As its piston rises, a hand-driven burette has to draw in 50 mL within ten seconds, through an inlet valve that shuts by itself when the piston comes down. The valve screws up into a block: measured from the block's lower face, the M12 x 1 thread is 7.2 mm deep, a plain 10.8 mm socket follows, and at 11.5 mm the valve must close the groove of a 7 x 1.5 O-ring, while a slot at the same height stops the 6 mm glass ball. Underneath, a hose of 6 mm bore is pushed on, a neighbouring tube leaves 7.7 mm of radius, and users remove the valve with a 9 mm hexagon socket to clear crystals. It sees up to 5.5 bar from above, watery and alcoholic titrants, acids and bases up to 1 mol/L, and 15 to 40 C; 10,000 a year are needed.

Ten seconds for 50 mL is 5 mL/s. The throat is 3.4 mm wide, so the liquid runs at 5,000/9.1 = 550 mm/s, which suction manages easily. The ball's chamber is 7.2 mm wide and leaves 12.4 mm² round the ball, more than the throat, so that gap doesn't choke the flow.

The seat is a 45 degree cone, which the ball touches on a 4.2 mm circle. At 5.5 bar it is pressed on with 0.55 × π × 2.1² = 7.6 N.

A 15 mm shoulder lands on the block exactly 11.5 mm below the valve's top. That sets the O-ring's squeeze, however hard a user tightens. The hexagon is 5.5 mm long and sits above the nipple, whose two barbs are 6.6 mm across to stretch the 6 mm hose.

ETFE resists the liquids and is stiffer than PFA, which suits a thread that is undone often. It is injection moulded, parted at the shoulder, with jaws for the thread and the barbs and core pins that meet in the throat.

The part in CadQuery (millimetres):

```python
"""Filling valve. Its shoulder lands on the block when the seal has its squeeze.

Z points up, and the block's lower face is at z = -4.5.
"""

import cadquery as cq

DRAFT = 0.7
VALVE_D = 12
VALVE_TOP = 7
VALVE_THREAD = (-4.5, 1.2)
VALVE_HEX = 9
VALVE_SHOULDER = (15, 2)
NIPPLE, THROAT, NIPPLE_CREST = (-22, -12), 1.7, 6.6
IN_BALL = 6
IN_APEX = -2.1


def turned(*points):
    """The (radius, height) outline, revolved about the Z axis."""
    return cq.Workplane("XZ").polyline(points).close().revolve(360, (0, 0, 0), (0, 1, 0))


(low, high), (shoulder, t), crest, chamber = VALVE_THREAD, VALVE_SHOULDER, NIPPLE_CREST / 2, IN_BALL / 2 + 0.6
barbs = [(r, NIPPLE[0] + up) for up in (3.5, 7) for r in (crest, crest - 0.22)]

body = turned(
    (0, NIPPLE[0]), (crest - 0.5, NIPPLE[0]), *barbs, (crest - 0.12, low - t),
    (shoulder / 2, low - t), (shoulder / 2, low), (VALVE_D / 2, low), (VALVE_D / 2, high),
    (5.3, high + 0.7), (5.23, VALVE_TOP), (0, VALVE_TOP),
)
hexagon = (
    cq.Workplane(cq.Plane(origin=(0, 0, low - t), xDir=(1, 0, 0), normal=(0, 0, -1)))
    .polygon(6, VALVE_HEX, circumscribed=True)
    .extrude(low - t - NIPPLE[1], taper=DRAFT)
    .rotate((0, 0, 0), (0, 0, 1), 30)
)
bore = turned(
    (0, NIPPLE[0]), (2, NIPPLE[0]), (THROAT, IN_APEX + THROAT), (chamber, IN_APEX + chamber),
    (chamber + 0.07, VALVE_TOP), (0, VALVE_TOP),
)

result = body.union(hexagon).cut(bore)
```
